- This is the roof of a racing quadcopter's cage, and the deck for its battery and action camera.
- Origin at the craft's centre, nose toward -y, sizes in mm.
- Rests on eight posts with M3 threads at (±14, ±26) and (±14, ±66).
- Two camera cheeks below push up tabs 5 long, 2 thick and 2 deep, at x ±14, y -55 and -35.
- The pilot's camera pivots at y -45, 15 below the plate. Its lens head is 17 across, ends 22.5 from the pivot and tilts 15 to 45 degrees up. It must swing freely and not be hit first from ahead.
- Payload at 8 g: a 200 g battery centred at y 23, and a 130 g camera at y -38.7 whose strap is up to 16 wide.
- Propellers sweep to within 26.5 of the centreline.
- 2,000 a year, at most 12 g.

Twelve grams over a deck this long points to a thin, light sheet. I take 2 mm phenolic laminate, routed, 140 x 36 mm. It weighs about 9 g and stays 8.5 mm clear of the propellers.

The battery is the worse load. Taken at the middle of the 52 mm span between posts, 15.7 N gives 204 N·mm. The narrowest section there keeps 20.1 mm of width, so the stress is about 15 MPa, well under the 50 that the laminate bears for long.

The front is notched back to y -51, 16 mm wide there and opening forward, so the lens head can rise through it. The two horns beside it end at y -70, 1 mm ahead of the lens.

Four slots of 17 x 2 mm, 6 mm apart, let the action camera's strap be threaded where it balances. Triangular windows and a V in the tail take out more material.

CAD program (CadQuery, mm):

```python
"""Top plate."""

import math
import cadquery as cq

PLATE_T = 2
BODY_HALF = 18
STANDOFF_X, STANDOFF_MID, STANDOFF_END = 14, 26, 66
STANDOFFS = [(side * STANDOFF_X, y) for y in (-STANDOFF_END, -STANDOFF_MID, STANDOFF_MID, STANDOFF_END) for side in (1, -1)]
M3_CLEAR = 3.2
TOP_EDGE = [(8, -51, 1.5), (10.7, -70, 3.4), (BODY_HALF, -70, 3.6), (BODY_HALF, 70, 3.6), (11.3, 70, 3.2), (0, 52.5, 7)]
TOP_MID_WINDOWS = [[(0, -6, 1.5), (8.5, -22.7, 2)], [(0, 6, 1.5), (8.5, 22.7, 2)], [(0, 41, 1.3), (7, 29, 1.6)]]
TOP_SIDE_WINDOWS = [[(3, 0, 6), (11.7, -17, 1.1), (11.7, 17, 1.1)], [(4, 44.5, 4), (11.7, 32.5, 1.6), (11.7, 59.5, 1.1)]]
STRAP_SLOT, STRAP_PITCH, STRAP_Y, STRAP_COUNT = (17, 2), 6, -38.7, 4
TAB_YS = (-55, -35)
TAB_L = 5
TAB_PLAY = 0.25


def both_halves(half):
    return half + [(-x, y, r) for x, y, r in reversed(half) if x]


def outline(corners):
    """A closed wire through corners (x, y, radius), each rounded by its radius."""
    bends = []
    for before, (x, y, radius), after in zip(corners[-1:] + corners, corners, corners[1:] + corners):
        corner = cq.Vector(x, y)
        a, b = ((cq.Vector(*p[:2]) - corner).normalized() for p in (before, after))
        half = a.getAngle(b) / 2
        leg = radius / math.tan(half)
        middle = corner + (a + b).normalized() * (radius / math.sin(half) - radius)
        bends.append((corner + a * leg, middle, corner + b * leg))
    last = bends[-1][2]
    path = cq.Workplane("XY").moveTo(last.x, last.y)
    for start, middle, end in bends:
        path = path.lineTo(start.x, start.y).threePointArc((middle.x, middle.y), (end.x, end.y))
    return path.close()


def windows(middle, sides):
    return [outline(both_halves(w)) for w in middle] + [outline([(side * x, y, r) for x, y, r in w]) for w in sides for side in (1, -1)]


def tab_slots(plate):
    """Round-ended slots that leave the square tabs the same play along as across."""
    width = PLATE_T + TAB_PLAY
    length = TAB_L + TAB_PLAY - math.sqrt(width**2 - PLATE_T**2) + width
    return (
        plate.pushPoints([(side * STANDOFF_X, y) for side in (1, -1) for y in TAB_YS])
        .slot2D(length, width, 90)
        .cutBlind(PLATE_T)
    )


plate = outline(both_halves(TOP_EDGE)).extrude(PLATE_T)
for window in windows(TOP_MID_WINDOWS, TOP_SIDE_WINDOWS):
    plate = plate.cut(window.extrude(PLATE_T))
plate = tab_slots(plate)

result = (
    plate.pushPoints(STANDOFFS)
    .circle(M3_CLEAR / 2)
    .cutBlind(PLATE_T)
    .center(0, STRAP_Y)
    .rarray(1, STRAP_PITCH, 1, STRAP_COUNT)
    .slot2D(*STRAP_SLOT)
    .cutBlind(PLATE_T)
)
```
